The column of a slewing handling arm, a tube of 320 mm outside diameter, stands on a 750 mm square base plate and passes a tilting moment of 20 kN m into it from any direction; twelve stiffeners, one every 30°, are to brace the joint, which makes 144 a year. Measured from the column's axis and the plate's top face, a stiffener may reach out to a radius of 365 mm and up to 469 mm, where the covers of two hand holes begin. A fillet weld of about 10 mm already runs round the column's foot, and the shop floor is wet and dirty.

If the stiffeners carried the whole moment, the most loaded one would see about 20 / (6 x 0.25 m) = 13 kN. That is little for steel plate, so stiffness and welding decide the shape. I cut it from 12 mm S355 by laser, a flat part that needs no other work before welding.

It stands 185 mm out from the column, to a radius of 345 mm, which leaves room for the weld at its toe. It is 455 mm high and so ends 14 mm below the hand hole covers. On a wet floor the weld must close round the top as well, and a 6 mm fillet there reaches 461 mm, 8 mm short of the covers. With a height of 465 mm it would reach 471 mm, 2 mm under the covers that sit straight above two of the stiffeners, and hold them off the column. The tilting moment is the same all the way up the column, and the tube with its 10 mm wall carries it alone at about 27 N/mm², or about 44 N/mm² between the two 100 mm hand holes, which is still little for S355; the long slope lets the stiffener take up its share gradually. The tips are blunt, 15 mm high at the foot and 8 mm wide at the top, because a sharp point would melt away under the arc. A 15 mm chamfer at the inner corner clears the column's own weld. It leaves a slit of about 3.5 mm, which would hold water and which no paint reaches, so I have the stiffener's welds run on through the corner, about 10 mm there to bridge the slit, and close it from both sides.

The part in CadQuery (millimetres):

```python
"""Rib, one of the column's stiffeners, drawn flat: x runs outward from the column's surface (160 mm from its axis), y up from the base plate's top face, z through the thickness."""

import cadquery as cq

COLUMN_D = 320
RIB_T = 12
RIB_OUT = 345
RIB_H = 455  # the weld round the top stays below the hand hole covers

out = RIB_OUT - COLUMN_D / 2
plate = (
    cq.Workplane("XY")
    .polyline([(0, 15), (15, 0), (out, 0), (out, 15), (8, RIB_H), (0, RIB_H)])  # the welds run on through the chamfered corner and close it
    .close()
    .extrude(RIB_T)
)

result = plate
```
